Design the sliding leg of a wheel that pushes out three feet to climb steps. All positions are from the axis of the leg's guide pin, on the leg's middle plane.

- It slides 21.1 mm in a greased channel, 12.4 × 6.4 mm.
- The guide pin is pressed in from the rear. It has a barrel 6.04 mm across and 5 long, flush with the rear face, and a 3.5 mm head that leaves at the front.
- A foot seats 32.1 mm outward. It brings a 3 mm dowel that needs 7 mm of depth, and two glued prongs, 2.8 wide and 9.7 long, in the rear corners. They are 2.8 mm deep at their ends and 4.8 at the seat.
- Drawn in, the leg must clear an 8 mm shaft whose axis lies 11.8 mm inward.
- A jammed foot puts 630 N along the leg, applied to the pin 1.7 mm behind the rear face.
- 15 a year, used indoors.

The load runs along the leg, so the layers should too: I print it flat and solid in PLA, but that proves too weak at the pin. 

The section is 12 × 6 mm, which leaves 0.2 mm a side in the channel. At the pin, the barrel and head holes leave about 38 mm², so 630 N gives 16 MPa in direct pull. The barrel bears on 6 × 5 mm at 21 MPa on average. The load's offset adds to both, and most to the bearing: it acts 4.2 mm from the middle of the barrel's seat, so 2.6 N m tips the pin, and the seat's rear edge would see about 127 MPa if it stayed elastic. PLA yields at some 60 to 80 MPa, so that edge gives and the pin tilts. Beside the barrel the offset also bends the leg, which with the direct pull makes up to 95 MPa at the rear face. So the printed leg misses the 630 N: it must be milled to the same shape from aluminium 6061-T6, which yields at some 240 MPa. The joint needs a pull test at 630 N, applied 1.7 mm behind the rear face, before the legs are used. The seat is drilled after printing to a flat floor, for an even press fit.

The tail runs 8 mm past the pin to keep the leg straight in its channel. A shallow hollow of 4.7 mm radius in its end leaves 0.7 mm to the shaft.

At the outer end, two notches take the prongs with a 0.1 mm bond line. They deepen from 3 to 5 mm toward the foot, as the prongs do.

The part in build123d (millimetres):

```python
"""Spoke. Origin at the guide pin, on the middle plane; it points to +z."""

import math
from build123d import *

GAP = 0.3  # chamfer at the mouth of the barrel's seat
LEAD_IN = 0.4
SPOKE_W = 12
SPOKE_T = 6
SPOKE_TAIL = 8  # from the guide pin to the inner end
SPOKE_END = 65
SHAFT_ROOM = 0.7  # between the shaft and a spoke's inner end when closed
FOOT_LAP = (3, 10)  # side and length of the notches in the spoke's rear corners, in which the foot's prongs are glued
FOOT_LAP_ROOT = 5  # they deepen toward the spoke's end, where the prongs carry most
FOOT_DOWEL = (3, 10)
FOOT_DOWEL_IN = 3  # of its length lies in the foot
GUIDE_PIN_HEAD = (3.5, 4)
GUIDE_PIN_BARREL = (6, 5)  # knurled, and pressed into the spoke from the rear
CRANK_R = 13.5
CRANK_LAG = 18  # the crank stands so far short of its leg when open
TRAVEL = 90
LINK_L = 20.5
RUN = 0.1  # play of a reamed hole on a dowel
SHAFT_D = 8


def polar(radius, angle):
    return radius * math.cos(math.radians(angle)), radius * math.sin(math.radians(angle))


def pin_radius(lag):
    """How far a guide pin stands from the axis when its crank is so many degrees short of the leg."""
    along, across = polar(CRANK_R, lag)
    return along + math.sqrt(LINK_L**2 - across**2)


PIN_R = pin_radius(CRANK_LAG)
STROKE = PIN_R - pin_radius(CRANK_LAG + TRAVEL)
FOOT_LAP_SIDES = (-SPOKE_W / 2, SPOKE_W / 2 - FOOT_LAP[0])
BOTTOM = (Align.CENTER, Align.CENTER, Align.MIN)


def level(y):
    """A plane seen from the front, at depth y. A negative extrusion runs to the rear."""
    return Plane.XZ.offset(-y)


def rims(part, radius, y):
    """The circular edges of that radius at depth y."""
    return [e for e in part.edges().filter_by(GeomType.CIRCLE) if abs(e.radius - radius) < 0.005 and abs(e.arc_center.Y - y) < 0.005]


with BuildPart() as spoke:
    with Locations((0, 0, -SPOKE_TAIL)):
        Box(SPOKE_W, SPOKE_T, SPOKE_END - PIN_R + SPOKE_TAIL, align=BOTTOM)
    chamfer(spoke.edges().filter_by(Axis.Z) + spoke.edges().group_by(Axis.Z)[0], LEAD_IN)
    # hollow that clears the shaft, and the laps of the foot's prongs
    with BuildSketch(level(-SPOKE_T / 2)):
        with Locations((0, STROKE - PIN_R)):
            Circle(SHAFT_D / 2 + SHAFT_ROOM)
    extrude(amount=-SPOKE_T, mode=Mode.SUBTRACT)
    with BuildSketch(*(Plane.YZ.offset(x) for x in FOOT_LAP_SIDES)):
        with Locations((SPOKE_T / 2, SPOKE_END - PIN_R)):
            Polygon((0, 0), (-FOOT_LAP_ROOT, 0), (-FOOT_LAP[0], -FOOT_LAP[1]), (0, -FOOT_LAP[1]), align=None)
    extrude(amount=FOOT_LAP[0], mode=Mode.SUBTRACT)
    with Locations(Plane.ZX.offset(SPOKE_T / 2)):
        CounterBoreHole((GUIDE_PIN_HEAD[0] + RUN) / 2, GUIDE_PIN_BARREL[0] / 2, GUIDE_PIN_BARREL[1], SPOKE_T)
    chamfer(rims(spoke, GUIDE_PIN_BARREL[0] / 2, SPOKE_T / 2), GAP)
    with Locations((0, 0, SPOKE_END - PIN_R)):
        CounterSinkHole((FOOT_DOWEL[0] + RUN) / 2, FOOT_DOWEL[0] / 2 + LEAD_IN, FOOT_DOWEL[1] - FOOT_DOWEL_IN, 90)

result = spoke.part
```
